Carries the movement of a small pressure gauge on a regulator's front. Origin: pointer axis at the body's face; z outward, y up; mm.

- Body: M2 holes at (±11.5, 22.7). A ledge at y −18.6 has a slot 8 wide, front edge at z −4.
- Socket, glued in at (0, 9.5): 4.9 shank to the rear, 6.3 head at z 1.4 to 6.2. A flat 2.6 off its axis faces −15°, where a tube leaves.
- Tube: loops clockwise at radius 10.3 round (0.4, −1.3), 0.8 thick, z 1.95 to 4.65. The end piece on its free end, 5.2 × 2.4, z 1.6 to 5, stands at (−10, −4.4) and moves 1.9 down at full pressure.
- Pivots of 1.1 at (0, 0) and (−9.1, 1.9), shoulders at z 2.
- Gear sector round the second: radius 8.25, z 3.8 to 4.6.
- Bridge on top at z 6.2: 2.2 tapping screws at (±8.2, 10.4) and (5, −3.5), 1.5 locating holes at (−4.4, 7.9) and (6.5, 2). It brings 31 N outward.
- Hairspring eye, 1.0 bore, at (0, −4.3), z 2.4.
- Lens 28.6 square from z 5; barbs 8 wide, above and below, catch at z 6.5.
- Dial's back: z 9.
- Cap above y 20.5; two legs at x ±5 hook at y 19.1.
- 100,000 a year.

Nearly every neighbour wants its own post or hole, and moulding gives them all at once. ABS is stiff and stays true enough for pivots. The case is 31.2 mm wide and 11.5 deep, with a bowed front and a 28.9 mm square window for the lens.

From a 1.4 mm floor rise three screw posts and two pegs for the bridge, two pivot bosses with 1.2 mm holes, a stepped peg for the hairspring and four dial posts. A sleeve grips the socket's head for glue. It is open where the tube leaves and notched where the sector swings, and a small key against the flat sets the socket's angle.

Gaps behind the window's upper and lower walls take the lens's barbs, and two more take the cap's legs. Two lugs, 2.5 mm thick, take the M2 screws. A latch arm, 1.2 mm thick, hooks into the body's slot; a slide in the mould forms its barb. The hook is small, so the screws are needed. A window in the underside lets a screwdriver lift it.

CAD program (FreeCAD, mm):

```python
"""Gauge case. The gauge is built and calibrated in it. Two screws under the cap and a latch hold it to the body."""

from math import radians, tan
import FreeCAD as App
import Part
from FreeCAD import Vector

WALL_X = 15.6
FOOT_H = 10
PAD_TOP = 51.5
PORT_Z = 31
DRAFT = 0.6
SOCKET_MOUTH = 5.7
CASE_W, CASE_BOTTOM, CASE_TOP, CASE_D, CASE_R = 2 * WALL_X, FOOT_H - PORT_Z, PAD_TOP - PORT_Z, 11.5, 42
LENS_W = 28.6
DIAL_Z = 9
WINDOW_W = LENS_W + 0.3
CASE_WALL = 1.4
SKIRT_Z = 5
BARB_W = 8
BARB_Z = 6.5
LEG_X = 5
LEG_W = 4
LUGS, LUG_T, LATCH_W, LATCH_Y, LATCH_T, LATCH_Z = [(-11.5, 22.7), (11.5, 22.7)], 2.5, 6, -18.3, 1.2, -4
SCREWS, PEGS, PEG_D, SOCKET_AT = [(-8.2, 10.4), (8.2, 10.4), (5, -3.5)], [(-4.4, 7.9), (6.5, 2)], 1.4, (0, 9.5)
GAUGE_THREAD = 2
SOCKET_BORE = 5
SOCKET_D = 6.3
SOCKET_FLAT = 2.6
SLEEVE_D, SLEEVE_TOP, SLEEVE_GAP, SLEEVE_NOTCH_ANGLE = 8.4, SKIRT_Z - 0.2, 3.6, 245
TUBE_W = 2.7
TUBE_R = 10.3
TUBE_ARC = 220
TUBE_Z = 3.3
TUBE_START = 1.5
TUBE_LEAD = 1.7
TUBE_HEADING = -15
TIP_FLOOR = 1.7
MODULE = 0.3
PINION_TEETH = 8
SECTOR_TEETH = 54
SECTOR_Z = 3.8
ARBOR_ANGLE = 168
PIVOT_HOLE = 1.2
PIVOT_Z = 2
END_PLAY = 0.15
BRIDGE_Z = 6.2
BRIDGE_T = 0.8
HAIR_Z = 2.4
HAIR_PEG = 4.3

ORIGIN, X_AXIS, Z_AXIS = Vector(0, 0, 0), Vector(1, 0, 0), Vector(0, 0, 1)


def place(x, y, turn=0):
    """A location in the plane z = 0, turned about z."""
    return App.Placement(Vector(x, y, 0), App.Rotation(Z_AXIS, turn))


SOCKET = place(*SOCKET_AT, TUBE_HEADING)
TUBE_CENTRE = SOCKET * place(TUBE_START + TUBE_LEAD, -TUBE_R)
TIP = (TUBE_CENTRE * place(0, 0, -TUBE_ARC) * place(TUBE_LEAD + TIP_FLOOR, TUBE_R)).Base
MESH = place(0, 0, ARBOR_ANGLE - 180)
SECTOR_AT = (MESH * place(-MODULE * (PINION_TEETH + SECTOR_TEETH) / 2, 0)).Base


def lean(length, angle=DRAFT):
    """What a drafted face gains over that length."""
    return length * tan(radians(angle))


def symmetric(*points):
    """An outline from its right half."""
    return [*points, *[(-x, y) for x, y in reversed(points)]]


def prism(points, direction):
    """A solid from the corners of its base."""
    return Part.Face(Part.makePolygon([*points, points[0]])).extrude(direction)


def rods(d, z0, z1, places):
    return [Part.makeCylinder(d / 2, z1 - z0, Vector(x, y, z0)) for x, y in places]


def lead_in(mouth):
    """A 60 degree cone, down from z = 0."""
    depth = mouth / 2 / tan(radians(30))
    return Part.makeCone(0, mouth / 2, depth, Vector(0, 0, -depth))


def radial(section, r0, r1):
    """A prism along x, from its section (y, z)."""
    return prism([Vector(r0, y, z) for y, z in section], Vector(r1 - r0, 0, 0))


def drafted(width, depth, height, x, y, z=0):
    """A block centred on (x, y) that narrows from z up."""
    w, d, inset = width / 2, depth / 2, lean(height)
    # A wedge narrows along its y
    wedge = Part.makeWedge(-w, 0, -d, inset - d, inset - w, w, height, d, d - inset, w - inset)
    return wedge.rotated(ORIGIN, X_AXIS, 90).translated(Vector(x, y, z))


def bowed(width, y0, y1, z, apex, radius):
    """A drafted block from z up to a front that is bowed across x."""
    block = drafted(width, y1 - y0, apex - z + 1, 0, (y0 + y1) / 2, z)
    bow = Part.makeCylinder(radius, 80, Vector(0, 0, -40)).rotated(ORIGIN, X_AXIS, 90)
    return block.common(bow.translated(Vector(0, 0, apex - radius)))


def case_hollows():
    """Cored from the back, above and below the window, with gaps for the lens's barbs and the cap's legs"""
    edge, width = WINDOW_W / 2 + CASE_WALL, CASE_W - 2 * CASE_WALL
    barbs = [drafted(BARB_W + 1, 2.4, BARB_Z + 0.2, 0, y) for y in (edge - 0.6, 0.6 - edge)]
    legs = [drafted(2.1, 3, LEG_W + 0.1, x, CASE_TOP - 1) for x in (1 - LEG_X, LEG_X - 1)]
    upper = bowed(width, edge, CASE_TOP - CASE_WALL, 0, CASE_D - 1.8, CASE_R)
    lower = bowed(width, CASE_BOTTOM + CASE_WALL, -edge, 0, CASE_D - 1.8, CASE_R)
    return upper.multiFuse([lower, *barbs, *legs])


def latch_window():
    """In the case's underside: a screwdriver lifts the latch through it"""
    return bowed(LATCH_W + 2, CASE_BOTTOM - 1, LATCH_Y, 0, CASE_D - 1.8, CASE_R)


# The window is a cross of two drafted bars, with a quarter cone in each corner
window_front = WINDOW_W + 2 * lean(CASE_D - SKIRT_Z)
window_depth = CASE_D - CASE_WALL
corner_at = window_front / 2 - 0.5
bar = radial(
    symmetric((window_front / 2 - lean(window_depth), CASE_WALL), (window_front / 2, CASE_D)),
    -corner_at,
    corner_at,
)
corner = Part.makeCone(
    0.5 - lean(window_depth), 0.5, window_depth, Vector(corner_at, corner_at, CASE_WALL), Z_AXIS, 90
)
window = bar.multiFuse(
    [bar.rotated(ORIGIN, Z_AXIS, 90), *[corner.rotated(ORIGIN, Z_AXIS, a) for a in (0, 90, 180, 270)]]
).removeSplitter()
case = (
    bowed(CASE_W, CASE_BOTTOM, CASE_TOP, 0, CASE_D, CASE_R)
    .cut(window)
    .cut(case_hollows())
    .cut(latch_window())
    .removeSplitter()
)

# Lugs and latch
lugs = []
for x, y in LUGS:
    lug = Part.makeBox(5, 5.6, LUG_T, Vector(x - 2.5, y - 0.6 - 2.8, 0))
    lug = lug.makeFillet(1, [e for e in lug.Edges if e.BoundBox.ZLength > LUG_T / 2])
    lugs.append(lug.cut(rods(GAUGE_THREAD + 0.4, 0, LUG_T, [(x, y)])[0]))
front, nose, top = CASE_D - 1.5, LATCH_Z - 2.3, LATCH_Y + LATCH_T
arm = [(LATCH_Y, front), (LATCH_Y, LATCH_Z), (LATCH_Y - 0.9, LATCH_Z), (LATCH_Y - 0.9, LATCH_Z - 0.4), (LATCH_Y + 0.2, nose),
       (top - lean(front - nose), nose), (top, front)]
wedge = symmetric((LATCH_W / 2 - lean(front - nose), nose), (LATCH_W / 2, front))
latch = radial(arm, -LATCH_W, LATCH_W).common(prism([Vector(x, 0, z) for x, z in wedge], Vector(0, CASE_BOTTOM, 0)))
case = case.multiFuse([*lugs, latch])
case = case.cut(rods(8.2, CASE_WALL - 0.5, CASE_WALL, [(TIP.x, TIP.y - 1)])[0])  # room under the end piece

# Sleeve round the socket's head, open for the tube, notched for the sector's swing, with a key for the socket's flat
gap = radial(symmetric((SLEEVE_GAP / 2, 0), (SLEEVE_GAP / 2 + lean(BRIDGE_Z), BRIDGE_Z)), 0, SLEEVE_D)
key = Part.makeBox(1, 4, TUBE_Z - TUBE_W / 2 - 0.1, Vector(SOCKET_FLAT + 0.05, -2, 0))
sleeve = (
    Part.makeCone(SLEEVE_D / 2, SLEEVE_D / 2 - lean(SLEEVE_TOP), SLEEVE_TOP)
    .cut(Part.makeCylinder(SOCKET_D / 2 + 0.05, SLEEVE_TOP))
    .cut(gap)
    .cut(gap.rotated(ORIGIN, Z_AXIS, SLEEVE_NOTCH_ANGLE).translated(Vector(0, 0, SECTOR_Z - 0.4)))
    .fuse(key)
)
sleeve.Placement = SOCKET
case = case.fuse(sleeve)

# Posts for bridge and dial, pivot bosses, and pegs for bridge and hairspring
dial_posts = [(s * 11.9, y) for s in (-1, 1) for y in (-11.9, 8)]
pivots = [(0, 0), (SECTOR_AT.x, SECTOR_AT.y)]
for places, r, top in ((SCREWS, 2.3, BRIDGE_Z), (PEGS, 1.1, BRIDGE_Z), (dial_posts, 1, DIAL_Z), (pivots, 1.7, PIVOT_Z - END_PLAY)):
    case = case.multiFuse([Part.makeCone(r, r - lean(top), top, Vector(x, y, 0)) for x, y in places])
case = case.multiFuse(rods(PEG_D, BRIDGE_Z, BRIDGE_Z + BRIDGE_T, PEGS))
case = case.fuse(rods(2, 0, HAIR_Z, [(0, -HAIR_PEG)])[0])
case = case.fuse(rods(0.95, 0, HAIR_Z + 1, [(0, -HAIR_PEG)])[0])
for x, y in SCREWS:
    case = case.cut(Part.makeCone(0.8, 0.8 + lean(BRIDGE_Z), BRIDGE_Z, Vector(x, y, 0)))
for hole in rods(PIVOT_HOLE, 0, PIVOT_Z, pivots) + rods(SOCKET_BORE + 0.1, 0, CASE_WALL, [SOCKET_AT]):
    case = case.cut(hole)
case = case.cut(lead_in(SOCKET_MOUTH - 0.2).translated(Vector(*SOCKET_AT, CASE_WALL)))

result = case.removeSplitter()
Part.show(result)
```
